The body of a hand arbor press: it guides the ram, carries the pinion shaft and returns the pressing force. Heights are from the bench; other positions are from the vertical ram axis.

- Ram: 25.4 mm square, guided from 301 to 389 mm up. A front plate on four M8x25 bolts, 40 × 70 mm apart and centred 345 mm up, closes the guide; two M8 screws steady the ram from the right.
- Shaft: 26.45 mm behind, 339 mm up. Pinion 36.8 × 29 mm, inserted from the right; journals 38 mm (right) and 25 mm (left); thrust faces 30.5 mm either side, for the hub's 42 mm shoulder (right) and a 40 mm collar (left).
- A 12 mm stop pin behind the ram lands on the top.
- Anvil: 140 mm disc, seat 50 mm up, on a 12 mm pin 46 mm behind.
- 32 mm shafts drop through below the ram.
- Free space 125 mm behind, above 68 mm.
- Lever sweeps 73 mm to the right.
- Two M10 bench threads, 56 mm apart.
- 13.3 kN between ram and anvil.
- 1,500 a year; light enough to lift.

The 13.3 kN tries to open the throat, so the metal goes where the tension is: a front flange about 15 mm thick, a 12 mm web, and a 32 × 14 mm rim behind. Just under the head this gives about 44 MPa, before the local rise at the 22 mm throat radius. Grey cast iron carries that and makes good plain bearings.

It is sand-cast on its side and parted on the web's middle plane, with 1.5° of draft and 3.5 mm of stock on milled faces. A core hollows the base behind the anvil's pin.

The guide is an open channel, 25.5 mm wide, that a cutter reaches from the front. The 38 mm bore runs in from the right past the pinion and steps down to 25 mm; 4 mm holes from the top oil both journals. A 36 mm fork lets shafts drop. The base is 140 mm wide, which leaves the lever 3 mm. Its 11 mm bench holes stand on milled lands, so the washers sit level on the sloping deck.

The part in FreeCAD (millimetres):

```python
"""Frame."""

import math

import FreeCAD as App
import Part
from FreeCAD import Vector

DRAFT = 1.5
SMALL_CHAMFER = 0.5
FRAME_STOCK = 3.5
THREAD_PITCH = {6: 1, 8: 1.25}  # ISO metric coarse
MODULE = 2.5
TEETH = 12
SHIFT = 0.5
PITCH_R = MODULE * TEETH / 2
RAM = 25.4
RACK_Y = RAM / 2 - MODULE
STOP_D = 12
BASE_W, BASE_H, BASE_FRONT, BACK, DECK_H, SEAT_END = 140, 50, -28, 264, 41, 122
FORK_W, FORK_R, FORK_Y = 36, 3.5, BASE_FRONT - 0.5
FORK_END = 4  # centre of its round end, which clears the ram's back corners
HOLLOW_W, HOLLOW_Y, HOLLOW_H = 100, (75, 190), 24  # cored underside
BENCH_X, BENCH_Y, BENCH_HOLE = 28, 205, 11  # for two M10 bolts from above, behind the foot
LAND, LAND_Z, LAND_R = 22, 41, 16  # level square for each bolt's ISO 7089 washer, and its run-out
DIMPLE_AT, DIMPLE_D, DIMPLE = (-61, -11), 7, 1
FOOT_W, FOOT_Y, ROOT_Z, KNEE_Y, KNEE_Z = 124, (117, 186), 34, 145, 77
FLANGE_W, FLANGE_Z, FLANGE_T, THROAT_Y, THROAT_R = 87, 100, 15, 163, 22
RIM_W, RIM_T, RIM_FLARE, WEB_T = 32, 14, 5, 12
EYE_Y, EYE_DEPTH = 98, 15  # for a lifting eye; M8 thread
HEAD_W, HEAD_H, HEAD_Z, HEAD_BACK = 64, 88, 345, 63
CHANNEL = RAM + 0.1  # play of the ram
HEAD_LOW, HEAD_TOP, HEAD_FRONT = HEAD_Z - HEAD_H / 2, HEAD_Z + HEAD_H / 2, -CHANNEL / 2
SHAFT_Y, SHAFT_Z = RACK_Y + PITCH_R + SHIFT * MODULE, 339
SIDE_SCREWS_Z, SPOT_D, SPOT = (HEAD_Z - 25, HEAD_Z + 25), 17, 1.5
BORE_D, THRUST_D = 38, 43  # near journal, and the seats of the hub's shoulder and the collar
OIL_X, OIL_D = 22, 4  # an oil hole down to each journal
CRADLE_D, CRADLE_END = STOP_D + 0.4, 20.5  # where the stop pin lands
PINION_W = 29
TEETH_CLEAR = 0.5
JOURNAL_D = 25
BORE_DEPTH = (HEAD_W + PINION_W) / 2 + TEETH_CLEAR
BOLTS = [(x, y) for y in (35, -35) for x in (-20, 20)]
BOLT_DEPTH = 16
ANVIL_Y = 46
PIN_D = 12


def outline(place, corners):
    """A closed outline through corners (u, v, radius)."""
    points = [Vector(u, v, 0) for u, v, _ in corners]
    rounds = []
    for i, p in enumerate(points):
        r = corners[i][2]
        back = (points[i - 1] - p).normalize()
        ahead = (points[(i + 1) % len(points)] - p).normalize()
        half_angle = back.getAngle(ahead) / 2
        start = p + back * (r / math.tan(half_angle))
        middle = p + (back + ahead).normalize() * (r / math.sin(half_angle) - r)
        end = p + ahead * (r / math.tan(half_angle))
        rounds.append([place(q.x, q.y) for q in (start, middle, end)])
    edges = []
    for i, (start, middle, end) in enumerate(rounds):
        if corners[i][2]:
            edges.append(Part.Arc(start, middle, end).toShape())
        edges.append(Part.LineSegment(end, rounds[(i + 1) % len(rounds)][0]).toShape())
    return Part.Wire(edges)


def inset(corners, distance):
    """Counterclockwise corners moved inward; the rounds keep their centres."""
    points = [Vector(u, v, 0) for u, v, _ in corners]
    moved = []
    for i, p in enumerate(points):
        r = corners[i][2]
        a = (p - points[i - 1]).normalize()
        b = (points[(i + 1) % len(points)] - p).normalize()
        k = distance / (1 + a.dot(b))
        if r:
            r -= math.copysign(distance, a.cross(b).z)
        moved.append((p.x - k * (a.y + b.y), p.y + k * (a.x + b.x), r))
    return moved


def drafted(corners, width, edge=0):
    """Half of a cast body: its side view, drawn from the parting plane with draft, the outer edge rounded."""
    inner = outline(lambda y, z: Vector(0, y, z), corners)
    outer = outline(lambda y, z: Vector(width / 2, y, z),
                    inset(corners, width / 2 * math.tan(math.radians(DRAFT))))
    half = Part.makeLoft([inner, outer], True, True)
    if edge:
        side = max(half.Faces, key=lambda f: f.CenterOfMass.x)
        half = half.makeFillet(edge, side.Edges)
    return half


def tapered(width, length, r, y, z, height, taper):
    """An upright block with rounded corners, centred on x = 0, that narrows upwards."""
    corners = [(-width / 2, y - length / 2, r), (width / 2, y - length / 2, r),
               (width / 2, y + length / 2, r), (-width / 2, y + length / 2, r)]
    bottom = outline(lambda u, v: Vector(u, v, z), corners)
    top = outline(lambda u, v: Vector(u, v, z + height),
                  inset(corners, height * math.tan(math.radians(taper))))
    return Part.makeLoft([bottom, top], True, True)


def middle_normal(face):
    """The outward normal in the middle of a face."""
    u0, u1, v0, v1 = face.ParameterRange
    return face.normalAt((u0 + u1) / 2, (v0 + v1) / 2).normalize()


def tapped(mouths, down, d, depth):
    """Blind threads from the mouths down; their drill goes three pitches deeper."""
    holes = []
    for mouth in mouths:
        holes.append(Part.makeCylinder(d / 2, depth, mouth, down))
        holes.append(Part.makeCylinder((d - THREAD_PITCH[d]) / 2, depth + 3 * THREAD_PITCH[d], mouth, down))
    return holes[0].multiFuse(holes[1:])


def throat():
    """Half of the head and of the column's front flange, which flares to a foot."""
    front, arm = HEAD_FRONT - FRAME_STOCK, HEAD_LOW + FLANGE_T
    half = drafted([(front, HEAD_LOW, 0), (THROAT_Y, HEAD_LOW, THROAT_R), (KNEE_Y, KNEE_Z, 10), (FOOT_Y[0], ROOT_Z, 0),
                    (FOOT_Y[1], ROOT_Z, 0), (KNEE_Y + FLANGE_T, KNEE_Z, 10),
                    (THROAT_Y + FLANGE_T + 1, arm, THROAT_R + FLANGE_T), (HEAD_BACK, arm, 8), (HEAD_BACK, HEAD_TOP, 6),
                    (front, HEAD_TOP, 0)], BASE_W)
    front_view = outline(lambda x, z: Vector(x, -BACK, z), [
        (0, 0, 0), (FOOT_W / 2, 0, 0), (FOOT_W / 2 - 1, KNEE_Z, 10), (FLANGE_W / 2, FLANGE_Z, 15),
        (HEAD_W / 2, HEAD_LOW - FLANGE_T, 100), (HEAD_W / 2, HEAD_TOP + 1, 0), (0, HEAD_TOP + 1, 0)])
    half = half.common(Part.Face(front_view).extrude(Vector(0, 2 * BACK, 0)))
    side = [f for f in half.Faces if middle_normal(f).x > 0.5]
    edges = [e for f in side for e in f.Edges]
    border = [e for e in edges if sum(e.isSame(other) for other in edges) == 1]
    return half.makeFillet(
        2.5, [e for e in border if e.CenterOfMass.z > ROOT_Z + 3 and e.CenterOfMass.y > HEAD_FRONT])


def frame_blank():
    """The frame as moulded, without its core; it is parted on the web's middle plane."""
    lap = 5  # of the web and rim into their neighbours
    base = drafted([(BASE_FRONT, -FRAME_STOCK, 6), (BACK, -FRAME_STOCK, 6), (BACK, DECK_H, 6),
                    (SEAT_END - 2, BASE_H - 0.5, 6), (SEAT_END - 10, BASE_H + FRAME_STOCK, 10),
                    (BASE_FRONT, BASE_H + FRAME_STOCK, 6)], BASE_W, 4)
    # The foot's outline on the deck is rounded
    casting = base.fuse(throat()).removeSplitter()
    foot = []
    for e in casting.Edges:
        c = e.CenterOfMass
        if (0.1 < c.x < FOOT_W / 2 + 2 and SEAT_END + 2 < c.y < FOOT_Y[1] - 3
                and DECK_H + 2 < c.z < BASE_H + 1):
            foot.append(e)
    casting = casting.makeFillet(3.5, foot)
    corners = [(HEAD_BACK - lap, HEAD_TOP - lap), (HEAD_BACK - lap, HEAD_LOW + lap), (THROAT_Y, HEAD_LOW + lap),
               (THROAT_Y + lap, HEAD_LOW - FLANGE_T), (KNEE_Y + lap, ROOT_Z), (BACK - lap, ROOT_Z),
               (BACK - lap, HEAD_TOP - lap)]
    web = Part.Face(Part.makePolygon([Vector(0, y, z) for y, z in corners + corners[:1]]))
    web = web.extrude(Vector(WEB_T / 2, 0, 0))
    rim = drafted([(HEAD_BACK - 3 * lap, HEAD_TOP - RIM_T, 0), (BACK - RIM_T, HEAD_TOP - RIM_T, 6),
                   (BACK - RIM_T, ROOT_Z - lap, 0), (BACK, ROOT_Z - lap, 0), (BACK, HEAD_TOP, 4),
                   (HEAD_BACK - 3 * lap, HEAD_TOP, 0)], RIM_W, 2)
    casting = casting.fuse(web).removeSplitter()
    casting = casting.fuse(rim).removeSplitter()
    web_sides = [f for f in casting.Faces
                 if abs(f.CenterOfMass.x - WEB_T / 2) < 0.01 and abs(middle_normal(f).x) > 0.9999]
    casting = casting.makeFillet(3, [e for f in web_sides for e in f.Edges])
    casting = casting.fuse(casting.mirror(Vector(0, 0, 0), Vector(1, 0, 0))).removeSplitter()
    # the rim flares into the deck
    flare = tapered(RIM_W + 2 * RIM_FLARE, RIM_T + 2, RIM_FLARE + 2,
                    BACK - RIM_T - RIM_FLARE + (RIM_T + 2) / 2, DECK_H - 1, RIM_FLARE + 1, 45)
    return casting.fuse(flare).removeSplitter()


def base_core():
    """The hollow under the base"""
    core = tapered(HOLLOW_W, HOLLOW_Y[1] - HOLLOW_Y[0], 12,
                   sum(HOLLOW_Y) / 2, -FRAME_STOCK, HOLLOW_H + FRAME_STOCK, DRAFT)
    top = max(core.Faces, key=lambda f: f.CenterOfMass.z)
    return core.makeFillet(6, top.Edges)


skim = FRAME_STOCK + 1
frame = frame_blank().cut(base_core())

# Underside, anvil seat, and the fork that lets the work drop through
frame = frame.cut(Part.makeBox(2 * BASE_W, 3 * BACK, skim, Vector(-BASE_W, -1.5 * BACK, -skim)))
frame = frame.cut(Part.makeBox(2 * BASE_W, BACK, skim, Vector(-BASE_W, SEAT_END - BACK, BASE_H)))
fork = Part.Face(outline(lambda x, y: Vector(x, y, 0), [
    (FORK_W / 2, FORK_END, 0), (FORK_W / 2, FORK_Y, FORK_R), (FORK_W, FORK_Y, 0), (FORK_W, FORK_Y - 5, 0),
    (-FORK_W, FORK_Y - 5, 0), (-FORK_W, FORK_Y, 0), (-FORK_W / 2, FORK_Y, FORK_R), (-FORK_W / 2, FORK_END, 0),
])).extrude(Vector(0, 0, BASE_H))
fork = fork.fuse(Part.makeCylinder(FORK_W / 2, BASE_H, Vector(0, FORK_END, 0))).removeSplitter()
frame = frame.cut(fork)
frame = frame.cut(Part.makeCylinder(PIN_D / 2, BASE_H, Vector(0, ANVIL_Y, 0)))
for x in (-BENCH_X, BENCH_X):
    left, near, far = x - LAND / 2, BENCH_Y - LAND / 2, BENCH_Y + LAND / 2
    middle, top = LAND_Z + LAND_R, LAND_Z + 2 * LAND_R
    slot = Part.Wire([
        Part.LineSegment(Vector(left, near, LAND_Z), Vector(left, far, LAND_Z)).toShape(),
        Part.Arc(Vector(left, far, LAND_Z), Vector(left, far + LAND_R, middle), Vector(left, far, top)).toShape(),
        Part.LineSegment(Vector(left, far, top), Vector(left, near, top)).toShape(),
        Part.Arc(Vector(left, near, top), Vector(left, near - LAND_R, middle), Vector(left, near, LAND_Z)).toShape(),
    ])
    frame = frame.cut(Part.Face(slot).extrude(Vector(LAND, 0, 0)))
    frame = frame.cut(Part.makeCylinder(BENCH_HOLE / 2, LAND_Z, Vector(x, BENCH_Y, 0)))
frame = frame.cut(Part.makeCylinder(DIMPLE_D / 2, DIMPLE, Vector(DIMPLE_AT[0], DIMPLE_AT[1], BASE_H - DIMPLE)))

# Seat of the front plate, ram channel, bolt holes
frame = frame.cut(
    Part.makeBox(BASE_W, skim, 2 * HEAD_H, Vector(-BASE_W / 2, HEAD_FRONT - skim, HEAD_Z - HEAD_H)))
frame = frame.cut(
    Part.makeBox(CHANNEL, CHANNEL, 2 * HEAD_H, Vector(-CHANNEL / 2, -CHANNEL / 2, HEAD_Z - HEAD_H)))
frame = frame.cut(
    tapped([Vector(x, HEAD_FRONT, HEAD_Z + y) for x, y in BOLTS], Vector(0, 1, 0), 8, BOLT_DEPTH))
frame = frame.cut(Part.makeCylinder(CRADLE_D / 2, CRADLE_END, Vector(0, 0, HEAD_TOP), Vector(0, 1, 0)))

inward = Vector(-1, 0, 0)
shaft = Vector(HEAD_W / 2, SHAFT_Y, SHAFT_Z)
shoulder = Vector(HEAD_W / 2 - SPOT, SHAFT_Y, SHAFT_Z)
# stepped bore
frame = frame.cut(Part.makeCylinder(JOURNAL_D / 2, HEAD_W, shaft, inward))
frame = frame.cut(Part.makeCylinder(THRUST_D / 2, SPOT, shaft, inward))
frame = frame.cut(Part.makeCylinder(BORE_D / 2, BORE_DEPTH - SPOT, shoulder, inward))
frame = frame.cut(Part.makeCone(BORE_D / 2 + SMALL_CHAMFER, BORE_D / 2, SMALL_CHAMFER, shoulder, inward))
for z in SIDE_SCREWS_Z:
    frame = frame.cut(Part.makeCylinder(8 / 2, HEAD_W / 2, Vector(HEAD_W / 2, 0, z), inward))
    frame = frame.cut(Part.makeCylinder(SPOT_D / 2, SPOT, Vector(HEAD_W / 2, 0, z), inward))
frame = frame.cut(  # collar's seat
    Part.makeCylinder(THRUST_D / 2, SPOT, Vector(-HEAD_W / 2 + SPOT, SHAFT_Y, SHAFT_Z), inward))
for x in (-OIL_X, OIL_X):
    frame = frame.cut(Part.makeCylinder(OIL_D / 2, HEAD_TOP - SHAFT_Z, Vector(x, SHAFT_Y, SHAFT_Z)))
frame = frame.cut(tapped([Vector(0, EYE_Y, HEAD_TOP)], Vector(0, 0, -1), 8, EYE_DEPTH))

result = frame.removeSplitter()
Part.show(result)
```
